On each side of a toy robot's head a loose ring has to be held in place and its middle closed. One part should do both. Datum: the ring's axis and the flat seat on the head, with heights outward.

- The ring stands on the seat and is 10.4 mm high. Its bore is 28.2 mm down to a ledge at height 5, where it narrows to 24.2.
- The head's wall under the seat is 1.6 mm thick, with a 2.6 mm hole on the axis. It can be reached from inside the head only.
- The outside should look like a rounded ear-piece, with some relief on it.
- It must stay on under a 90 N pull and after drops from 850 mm, with no sharp edge.
- The colour has to match the head, which is orange.
- 600,000 a year, two per toy.

The cap is to press the ring's ledge with its rim while a screw pulls it from inside the head, so one fastener holds two parts and none is visible.

It is a shallow dome of 28 mm, 0.1 mm clear of the bore all round, moulded in the head's ABS. The top stands at 14.5 mm, about 4 above the ring, so there is little edge for fingers to pull on. A central boss reaches down toward the seat and takes a 2.3 mm thread-forming screw in a 1.9 mm hole. If the boss met the seat just as the rim meets the ledge, one that came out 0.1 mm too long would leave the ring loose by as much. So the boss ends 0.2 mm short of the seat: the rim meets the ledge first, and the screw presses it down.

An 8 mm screw reaches 6.2 mm into the boss after the wall and the gap, but 1.8 of that is its point. That leaves 4.4 mm of full thread. A pull of 90 N then shears the ABS round the thread at about 3 MPa, where it bears over 20.

The relief is an oval hollow of 19 × 7 mm, 0.7 deep, with a rib left standing along it. The dome is 1.8 mm thick at its middle and about 1.5 at the ends of the hollow, so the hollow leaves 1.1 mm in the middle and 0.8 at its ends, which ABS still fills over so short a way.

The gate goes on the rim, where a flat 0.5 mm deep keeps its remains off the ring's bore.

The part in CadQuery (millimetres):

```python
"""Ear cap."""

import math
import cadquery as cq

RIB_DRAFT = 0.7
GATE_ROOM = 0.6
PILOT_D = 1.9
BOSS_D = 4.8
EAR_HIGH = 10.4
EAR_LEDGE = 5
CAP_D = 28
CAP_TOP = 14.5
SCOOP = (19, 7)
SCOOP_DEEP = 0.7
SLASH = (15, 1.4)


def peg(z, length, d, draft=RIB_DRAFT):
    """A round pin, boss or hole from z upwards, narrowing by draft (widening, if that is negative)."""
    top = d / 2 - length * math.tan(math.radians(draft))
    return cq.Workplane(obj=cq.Solid.makeCone(d / 2, top, length, cq.Vector(0, 0, z), cq.Vector(0, 0, 1)))


def pilot(z, length):
    """The cored hole of a thread-forming screw."""
    return peg(z, length, PILOT_D)


def arch(rim, top):
    """The control points of the dome's curve, from the rim to the axis."""
    return [(rim, shoulder), (rim - 0.4, shoulder + 0.55 * (top - shoulder)), (0.55 * rim, top), (0, top)]


r, shoulder = CAP_D / 2, EAR_HIGH - 0.4
dome = (
    cq.Workplane("XZ")
    .moveTo(r - 0.1, shoulder)
    .bezier(arch(r - 0.1, CAP_TOP))
    .lineTo(0, CAP_TOP - 1.8)
    .bezier(arch(r - 1.7, CAP_TOP - 1.8)[::-1])
    .lineTo(r - 1.6, EAR_LEDGE)
    .lineTo(r, EAR_LEDGE)
    .close()
    .revolve(360, (0, 0, 0), (0, 1, 0))
)
scoop = (
    cq.Workplane("XY", origin=(0, 0, CAP_TOP + 0.5))
    .slot2D(*SCOOP)
    .extrude(-3)
    .cut(cq.Workplane("XY", origin=(0, 0, CAP_TOP + 0.5)).slot2D(*SLASH).extrude(-3))
    .cut(dome.translate((0, 0, -SCOOP_DEEP)))
)
gate = (
    cq.Workplane("XY", origin=(0, 0, EAR_LEDGE))
    .moveTo(r + 0.1 - GATE_ROOM, 0)
    .rect(GATE_ROOM + 1.9, 12, centered=(False, True))
    .extrude(EAR_HIGH, taper=-RIB_DRAFT)
)

result = (
    dome.cut(scoop)
    .cut(gate)  # a flat for the gate, inside the ring
    .union(peg(0.2, CAP_TOP - 1.4, BOSS_D - 0.2, -RIB_DRAFT))  # ends short of the seat, so that the rim meets the ring's ledge first
    .cut(pilot(0, CAP_TOP - 2.6))
)
```
